Between the cheeks of a robot's wrist, this housing tips about one axis (y) and carries the drive that turns the tool about another (x). The origin is where they cross.

- Gearbox: face at x = 135, body 152 mm, twelve M8 on a 174 mm circle. It enters from the front with its motor, 110 mm square, which reaches x = −137.
- Rear cap: face at x = −95, four M5 at y ±67.5, z ±35.
- Hubs, 90 mm across, seat at y = ±92. Right: eight M12 and two 12 mm dowels on a 70 mm circle. Left: six M8 on a 72 mm circle, and a grommet for a 40 mm hole at y = 80.
- The cheeks' bosses stand at y = ±100.
- Peak torque 2,620 N m, through the right hub.
- Four rubber stops on M6 screws, at x = 108, y = ±78; their backs lie at z = ±58. Two at a time take 12 kN each.
- Calibration: a pin in an M10 thread, from the front at x = 131, y = 35, z = −112, and an 8 mm seat for each axis's zero gauge: at (114, 0, 97) for x, at (108, 55, −112) for y.
- Foundry spray; 1,500 a year.

The dowels in the right side choose the material. If they alone pass the peak torque, each carries 2,620 / 0.07 = 37 kN. In a hole 19 mm deep that is 164 MPa, too near the yield of cast aluminium. Ductile iron takes it.

The body is a box, 150 × 144 mm outside, sand-cast round a 120 mm square room. The motor has 5 mm of air on each side, and the walls are 15 and 12 mm thick. The front widens to a ring of 194 mm with a 15 mm deep seat that centres the gearbox.

Round bosses on both sides end at y = ±96, which leaves 4 mm to the cheeks. Recesses 4 mm deep centre the hubs. A pocket inside the left wall lets the motor's leads cross to the grommet.

The stops lie on flat beds with their backs against cast blocks, so a blow goes into iron and not into the M6 screws.

The part in build123d (millimetres):

```python
"""Tilt housing."""

import math
from functools import cache
from typing import NamedTuple
from build123d import *

LEAD_IN = 0.8
PITCH = {3: 0.5, 4: 0.7, 5: 0.8, 6: 1, 8: 1.25, 10: 1.5, 12: 1.75, 16: 2, 20: 1.5, 27: 2}
CLEARANCE = {3: 3.4, 4: 4.5, 5: 5.5, 6: 6.6, 8: 9, 10: 11, 12: 13.5, 16: 17.5}
CAP_HEAD = {3: (5.5, 2.5), 4: (7, 3), 5: (8.5, 4), 6: (10, 5), 8: (13, 6), 10: (16, 8), 12: (18, 10), 16: (24, 14)}  # ISO 4762


class Holes(NamedTuple):
    """Like holes; each place is a mouth with z pointing out of the metal. end: cone, flat or through."""

    places: tuple
    d: float
    depth: float
    end: str = "through"
    thread: float = 0
    reamed: bool = False

    def moved(self, by):
        return self._replace(places=tuple(by * p for p in self.places))

    def from_below(self):
        return self._replace(places=tuple(p * Pos(0, 0, -self.depth) * Rot(180, 0, 0) for p in self.places))


class Bolts(NamedTuple):
    """Like screws; each place lies in the joint face with z toward the head. wall: tapped right through so much."""

    places: tuple
    m: int
    length: float
    grip: float
    wall: float = 0
    button: bool = False
    washer: tuple = ()

    def moved(self, by):
        return self._replace(places=tuple(by * p for p in self.places))

    def heads(self, above=0):
        return tuple(p * Pos(0, 0, self.grip + above) for p in self.places)

    def packing(self):
        return self.washer[2] if self.washer else 0

    def tapped(self):
        return tapped(self.places, self.m, self.wall or math.ceil(self.length - self.grip - self.packing() + 1.5 * PITCH[self.m]), bool(self.wall))

    def clear(self):
        return Holes(self.heads(), CLEARANCE[self.m], self.grip)

    def sunk(self, depth, d=0):
        return Holes(self.heads(depth), d or CAP_HEAD[self.m][0] + 2, depth, "flat")


class Seat(NamedTuple):
    """A machined stepped bore: (diameter, depth) from its mouth inward."""

    place: Location
    steps: tuple
    through: bool = True


def tapped(places, m, length, through=False):
    return Holes(tuple(places), m, length if through else length + math.ceil(3 * PITCH[m]), "through" if through else "cone", length)


def zero_seats(*places):
    """Reamed seats for the gauge that sets an axis's zero; its other seat is on the neighbouring part."""
    return Holes(places, 8, 8, "cone", reamed=True)


def spot(axis, level, at=(0, 0)):
    return {"x": (level, *at), "y": (at[0], level, at[1]), "z": (*at, level)}[axis[-1]]


def facing(axis, level, at=(0, 0), turn=0):
    """A place at that level whose z points along "+x", "-y" and so on; at holds the other two coordinates."""
    across = (0, 1, 0) if axis[-1] == "x" else (1, 0, 0)
    return Location(Plane(spot(axis, level, at), across, spot(axis, -1 if axis[0] == "-" else 1))) * Rot(0, 0, turn)


def spots(axis, level, points):
    return tuple(facing(axis, level, p) for p in points)


def polar(r, angle, about=(0, 0)):
    return about[0] + r * math.cos(math.radians(angle)), about[1] + r * math.sin(math.radians(angle))


def ring(r, angles, about=(0, 0), start=0):
    angles = [start + 360 * k / angles for k in range(angles)] if isinstance(angles, int) else angles
    return [polar(r, a, about) for a in angles]


def corners(w, h, about=(0, 0)):
    return [(about[0] + a * w / 2, about[1] + b * h / 2) for a, b in ((1, 1), (-1, 1), (-1, -1), (1, -1))]


class Motor(NamedTuple):
    side: float
    length: float
    cap: float
    pilot: float
    circle: float
    screw: int
    flange: float
    shaft: float
    nose: float
    sockets: tuple  # their mouths: power and feedback
    kw: float
    top_rpm: float
    rated: float
    peak: float  # at the drive's current limit
    kg: float

    def bolts(self):
        return Bolts(spots("+z", 0, ring(self.circle / 2, 4, start=45)), self.screw, 40 if self.screw > 8 else 25, self.flange)

    def seat(self, place, through, *neck):
        steps = ((self.pilot, 6), (self.shaft + (38 if self.screw > 8 else 8), through))
        return Seat(place, steps + neck)


TURN_MOTOR = Motor(110, 210, 0, 80, 130, 8, 14, 19, 30, spots("+z", 211, ((16, -18), (16, 18))), 1.2, 5000, 5.7, 16, 7)


class Reducer(NamedTuple):
    flange_d: float
    body_d: float
    front: float
    back: float
    out_d: float
    out: float
    spigot: float
    bore: float
    case_bolts: Bolts
    out_bolts: Bolts
    dowel: tuple
    motor: Motor
    motor_face: float
    ratio: float
    kg: float

    def dowels(self):
        return spots("+z", self.out, [self.dowel])


TURN_GEAR = Reducer(194, 152, 36, 62, 136, 40, 40, 0, Bolts(spots("+z", 0, ring(87, 12, start=15)), 8, 30, 18),
                    Bolts(spots("+z", 40, ring(37, 9)), 10, 25, 8), polar(58, 20), TURN_MOTOR, -62, 121, 11)
TURN_AT = facing("+x", 135)
HUB_BEARING = (90, 125, 23)  # 32918
WHEEL_CIRCLE = 35
WHEEL_RING, WHEEL_PINS = ring(WHEEL_CIRCLE, [a for a in range(0, 360, 36) if a % 180]), ring(WHEEL_CIRCLE, 2)
HUB_DOWEL = (12, 85)
IN_TILT = 19
DAMPER, DAMPER_BACK, DAMPER_PLATE = (46, 36, 18), 9, 3
DAMPER_ARM, DAMPER_BED, DAMPER_REST = 108, 78, 58  # along x, the face that they lie on, and that behind their backs
WRIST_DAMPER_BOLTS = Bolts(tuple(Rot(side, 0, 0) * facing("+y", DAMPER_BED, (DAMPER_ARM, 0), turn) * Pos(0, DAMPER_REST + DAMPER_BACK) for side in (0, 180) for turn in (0, 180)),
                           6, 30, DAMPER[2] + DAMPER_PLATE, button=True)
TILT_SIDE = 96
TILT_BODY = 150
TILT_REAR = -95
HUB_SEAT = TILT_SIDE - 4
BEND_WHEEL_BOLTS = Bolts(spots("-y", -HUB_SEAT, WHEEL_RING), 12, 90, 72)
BEND_PINS = spots("-y", -HUB_SEAT, WHEEL_PINS)
HUB_BOLTS = Bolts(spots("+y", HUB_SEAT, ring(36, 6)), 8, 65, 49)
CAP_BOLTS = Bolts(spots("-x", TILT_REAR, [(y, z) for y in (-67.5, 67.5) for z in (-35, 35)]), 5, 20, 10)
LUG_BOLT = Bolts(spots("+x", TURN_AT.position.X - 4, [(35, -112)]), 10, 12, 0)  # keeps the calibration pin's thread clean
HUB_GROMMET = (40, 10, 50, 3)
HUB_GROMMET_AT = facing("+y", 80)
CUT = Mode.SUBTRACT


def plane(axis, level):
    return {"x": Plane.YZ.offset(level), "y": Plane.XZ.offset(-level), "z": Plane.XY.offset(level)}[axis]


def outline(points):
    """A face inside corners (u, v), or (u, v, radius) where they are rounded."""
    stops = []
    for k, (u, v, *radius) in enumerate(points):
        here = Vector(u, v)
        back, on = ((Vector(*points[i % len(points)][:2]) - here).normalized() for i in (k - 1, k + 1))
        if radius and radius[0]:
            half = math.acos(back.dot(on)) / 2
            leg = radius[0] / math.tan(half)
            stops.append((here + back * leg, here + (back + on).normalized() * radius[0] * (1 / math.sin(half) - 1), here + on * leg))
        else:
            stops.append((here,))
    edges = []
    for stop, following in zip(stops, stops[1:] + stops[:1]):
        if len(stop) == 3:
            edges.append(Edge.make_three_point_arc(*stop))
        if (following[0] - stop[-1]).length > 1e-6:
            edges.append(Edge.make_line(stop[-1], following[0]))
    return Face(Wire(edges))


def oblong(w, h, r=0, at=(0, 0)):
    return outline([(*p, r) for p in corners(w, h, at)])


def patch(u0, u1, v0, v1, r=0):
    return oblong(u1 - u0, v1 - v0, r, ((u0 + u1) / 2, (v0 + v1) / 2))


def disc(d, at=(0, 0)):
    return Face(Wire.make_circle(d / 2, Plane((at[0], at[1], 0))))


def slab(axis, faces, a, b, mode=Mode.ADD, edge=0):
    """Extrudes sketches from level a to level b; edge rounds the end at b."""
    faces = [plane(axis, a) * f for f in (faces if isinstance(faces, list) else [faces])]
    if not edge:
        return extrude(faces, abs(b - a), dir=spot(axis, math.copysign(1, b - a)), mode=mode)
    with BuildPart() as pad:
        extrude(faces, abs(b - a), dir=spot(axis, math.copysign(1, b - a)))
        fillet(pad.edges().group_by(Axis((0, 0, 0), spot(axis, b - a)))[-1], edge)
    return add(pad.part, mode=mode)


def turned(axis, profile, at=(0, 0), mode=Mode.ADD):
    """Revolves (radius, level) about an axis."""
    origin, along = spot(axis, 0, at), Vector(spot(axis, 1))
    across = Vector(0, 0, -1) if axis != "z" else Vector(-1, 0, 0)
    return revolve(Plane(origin, across, across.cross(along)) * outline(profile), Axis(origin, along), mode=mode)


def section(outside, inside=None):
    return [*outside, *(inside[::-1] if inside else [(0, outside[-1][1]), (0, outside[0][1])])]


def cutter(profile):
    return Solid.revolve(Plane.XZ * outline(profile), 360, Axis.Z)


def drill(*sets):
    tools = []
    for h in sets:
        r = (h.d - PITCH[h.d] if h.thread and h.thread < h.depth else h.d) / 2
        wall = [(h.d / 2, 0), (h.d / 2, -h.thread), (r, -h.thread)] if r < h.d / 2 else [(r, 0)]
        tool = cutter([(0, 0), *wall, (r, -h.depth), (0, -h.depth - (0.6 * r if h.end == "cone" else 0))])
        tools += [tool.moved(p) for p in h.places]
    add(tools, mode=CUT)


def bore(*seats):
    for place, steps, through in seats:
        wall = [(d / 2, -z) for (d, depth), above in zip(steps, (LEAD_IN, *(s[1] for s in steps))) for z in (above, depth)]
        add(cutter([(0, 0), (steps[0][0] / 2 + LEAD_IN, 0), *wall, (0, -steps[-1][1])]).moved(place), mode=CUT)


def bosses(places, d, length):
    """Drafted bosses whose tops lie at the places."""
    add([cutter([(0, 0), (d / 2, 0), (d / 2 + length * 0.04, -length), (0, -length)]).moved(p) for p in places])


HUB_BORE, MOTOR_ROOM, LEAD_POCKET = 55, 120, 70
TILT_SEATS = [Seat(TURN_AT, ((TURN_GEAR.body_d, 15),)), Seat(facing("-y", -TILT_SIDE), ((HUB_BEARING[0], TILT_SIDE - HUB_SEAT),), False),
              Seat(facing("+y", TILT_SIDE), ((HUB_BEARING[0], TILT_SIDE - HUB_SEAT), (HUB_BORE, TILT_SIDE - HUB_GROMMET_AT.position.Y), (HUB_GROMMET[0], TILT_SIDE - MOTOR_ROOM / 2)))]
TILT_HOLES = [TURN_GEAR.case_bolts.moved(TURN_AT).tapped(), BEND_WHEEL_BOLTS.tapped(), HUB_BOLTS.tapped(), CAP_BOLTS.tapped(),
              Holes(BEND_PINS, HUB_DOWEL[0], IN_TILT, "cone", reamed=True), zero_seats(facing("+z", 97, (114, 0)), facing("+y", 55, (108, -112))), WRIST_DAMPER_BOLTS.tapped(), LUG_BOLT.tapped()]


@cache
def tilt_casting():
    front = TURN_AT.position.X
    with BuildPart() as tilt:
        slab("x", oblong(TILT_BODY, TILT_BODY - 6, 28), TILT_REAR, 70)
        turned("x", section([(68, 40), (90, 62, 15), (97, 105, 10), (97, front)]))
        bosses((facing("+y", TILT_SIDE), facing("-y", -TILT_SIDE)), 112, 36)
        slab("x", patch(15, 55, -126, -70, 8), front - 36, front - 4)  # calibration lug
        slab("x", [oblong(2 * DAMPER_BED, 2 * DAMPER_REST + 56, 6), oblong(2 * TILT_SIDE - 2, 2 * DAMPER_REST, 2)], DAMPER_ARM - 24, DAMPER_ARM + 24)  # beds and back rests of the dampers
        slab("x", oblong(MOTOR_ROOM, MOTOR_ROOM, 14), TILT_REAR, 70, CUT)
        slab("x", disc(TURN_GEAR.body_d + 6), 68, front - 15, CUT)
        slab("y", oblong(22, 100, 10), 50, LEAD_POCKET, CUT)  # the leads cross here from the motor's corners to the hub
    return tilt.part


with BuildPart() as tilt:
    add(tilt_casting())
    bore(*TILT_SEATS)
    drill(*TILT_HOLES)

result = tilt.part
```
